- Floor of the case that holds a ball robot's feed fork and cam.
- Datum: feed shaft axis, at the height of the two lugs that carry the tray; y rear, z up.
- Lugs at (±26, -25.5), 3 mm thick, 2.9 x 9.5 mm screws from below. The column's rear face is at y = -32.
- Shaft bush: 12 mm outside, 5.3 mm long, flange 15 mm with its underside at z = 8; a 2 mm key stops it turning.
- The fork turns on a 3 mm knurled steel pin at (-33, -20). Its hub runs at z = 9.5, and its lowest point passes at z = 3.
- The fork's spring hooks on at (34, 10), z = 13.5, and pulls 2 to 4 N toward the fork, to the left.
- A clear cover meets the tray at z = 13; over the spring's post its underside is at z = 25.5. Its 2.2 mm screws stand 43 mm from the axis at -20°, 90° and 200°.
- Room: 55 mm round the axis. 4,000 a year.

Shaft, pivot and spring must keep their places to one another, so all three seats belong in one ABS moulding.

The tray is round, 47.5 mm in radius, and cut flat in front 0.2 mm clear of the column. The floor is 2.5 mm thick, which leaves 0.5 mm under the fork, and the sides are 2 mm.

The bush sits in a boss with a keyway. The pivot pin is pressed 5.4 mm deep into a 2.96 mm bore, and its boss ends 0.1 mm under the fork's hub.

The spring's post is 3.7 mm thick at the floor. 4 N at 11 mm gives 9 MPa there, which is modest, but the load never stops and ABS creeps. A rib along the line of pull therefore stiffens the post, and the spring's hook lies on it. The post runs on up to just under the cover.

Screw bosses for lugs and cover have cored pilot holes. Everything pulls along z.

The part in CadQuery (millimetres):

```python
"""Case tray, as it stands in the robot: the brief's datum is at (0, 62, 254)."""

import math
import cadquery as cq


def polar(origin, radius, angle):
    return origin[0] + radius * math.cos(math.radians(angle)), origin[1] + radius * math.sin(math.radians(angle))


def mirrored(*places):
    return [(side * x, y) for x, y in places for side in (-1, 1)]


WALL, THIN, DRAFT, FINE = 2.5, 2, 1, 0.6
BOSS = 7
PILOT = 2.3
SMALL_BOSS = 5
SMALL_PILOT = 1.75
SHAFT_BUSH = (8.2, 12, 5.3, 15)
BUSH_KEY = (2, 0.9, 2)
BUSH_GRIP = 3.3
SLIP = 0.15  # play of a moulded seat
SHAFT_AT = (0, 62)
PIN_SEAT = 2.96
COLUMN_Y = (-34, 30)
CASE_R = 47.5
CASE_Z = 254
CASE_SEAM = 267
CASE_TOP = 281.5
CASE_FRONT, CASE_BUSH_Z = COLUMN_Y[1] + 0.2, 262
CASE_MOUNTS = mirrored((26, 36.5))
CASE_SCREWS = [polar(SHAFT_AT, 43, way) for way in (-20, 90, 200)]
FORK_AT = (-33, 42)
FORK_W = 8
FORK_HUB_Z = 263.5
FORK_PIN_Z = 258
FOLLOWER_L = 45
POST_PEG = 3.5
CAM_LOBE = 19
SPRING_POST = (34, 72)
SPRING_Z = 267.5
SPRING_D = 5


def follower_way(cam_radius):
    """Direction of the fork's rear arm when its flat face lies on that radius of the cam."""
    dx, dy = SHAFT_AT[0] - FORK_AT[0], SHAFT_AT[1] - FORK_AT[1]
    return math.degrees(math.atan2(dy, dx) + math.asin((cam_radius + FORK_W / 2) / math.hypot(dx, dy)))


FOLLOWER_WAY = follower_way(CAM_LOBE)
SPRING_HOOK = polar(FORK_AT, FOLLOWER_L, FOLLOWER_WAY)
SPRING_WAY = math.degrees(math.atan2(SPRING_HOOK[1] - SPRING_POST[1], SPRING_HOOK[0] - SPRING_POST[0]))


def level(z):
    return cq.Workplane("XY", origin=(0, 0, z))


def posts(places, d, z0, z1, draft=DRAFT):
    """Round bosses, d across at z0, narrowing toward z1 by the draft."""
    high = abs(z1 - z0)
    tip = d / 2 - high * math.tan(math.radians(draft))
    cone = cq.Solid.makeCone(d / 2, tip, high, dir=cq.Vector(0, 0, math.copysign(1, z1 - z0)))
    return level(z0).pushPoints(places).eachpoint(lambda loc: cone.moved(loc), True)


def pilots(places, z0, z1, small=False):
    """Cored holes for thread-forming screws."""
    return posts(places, (SMALL_PILOT if small else PILOT) + 0.1, z0, z1, FINE)


def case_block(by, z0, z1):
    """The case outline, moved in by `by`, from z0 to z1, narrowing by the draft."""
    r, front = CASE_R - by, CASE_FRONT + by
    half = math.sqrt(r**2 - (SHAFT_AT[1] - front) ** 2)
    return (
        level(z0)
        .moveTo(-half, front)
        .lineTo(half, front)
        .threePointArc((SHAFT_AT[0], SHAFT_AT[1] + r), (-half, front))
        .close()
        .extrude(z1 - z0, taper=DRAFT)
    )


floor = CASE_Z + WALL
tray = case_block(0, CASE_SEAM, CASE_Z).faces("<Z").edges().fillet(1)
tray = tray.cut(case_block(THIN, CASE_SEAM, floor))

tray = tray.union(posts(CASE_SCREWS, SMALL_BOSS + 1, floor, CASE_SEAM, FINE))
tray = tray.cut(pilots(CASE_SCREWS, CASE_SEAM, floor, True))
tray = tray.union(posts(CASE_MOUNTS, BOSS - 0.4, floor, CASE_Z + 9))
tray = tray.cut(pilots(CASE_MOUNTS, CASE_Z, CASE_Z + 7.5))

tray = tray.union(posts([FORK_AT], BOSS + 0.6, floor, FORK_HUB_Z - 0.1))
tray = tray.cut(level(FORK_PIN_Z).pushPoints([FORK_AT]).circle(PIN_SEAT / 2).extrude(FORK_HUB_Z - FORK_PIN_Z))

tray = tray.union(posts([SPRING_POST], POST_PEG + 0.2, floor, CASE_TOP - THIN - 0.5, FINE))
# stiffens the post, and the hook lies on it
rib = (
    level(floor)
    .pushPoints([polar(SPRING_POST, 1, SPRING_WAY)])
    .slot2D(10 + 1.8, 1.8, SPRING_WAY)
    .extrude(SPRING_Z - SPRING_D / 2 - 0.1 - floor, taper=FINE)
)
tray = tray.union(rib)

# Boss and seat for a bush of the feed shaft, with a keyway on +x
seat, (wide, high, long) = SHAFT_BUSH[1] + SLIP, BUSH_KEY
key_length = seat / 2 + high
tray = tray.union(posts([SHAFT_AT], SHAFT_BUSH[1] + 5, CASE_Z + 1, CASE_BUSH_Z))
tray = tray.cut(level(CASE_Z).pushPoints([SHAFT_AT]).circle(seat / 2).extrude(CASE_BUSH_Z - CASE_Z))
tray = tray.cut(posts([SHAFT_AT], seat + 2 * 0.4, CASE_BUSH_Z, CASE_BUSH_Z - 0.45, 45))
tray = tray.cut(
    level(CASE_BUSH_Z)
    .pushPoints([(SHAFT_AT[0] + key_length / 2, SHAFT_AT[1])])
    .rect(key_length, wide + 2 * SLIP)
    .extrude(-(long + 0.3))
)
tray = tray.cut(posts([SHAFT_AT], SHAFT_BUSH[1] + 0.8, CASE_Z, CASE_BUSH_Z - BUSH_GRIP))

result = tray
```
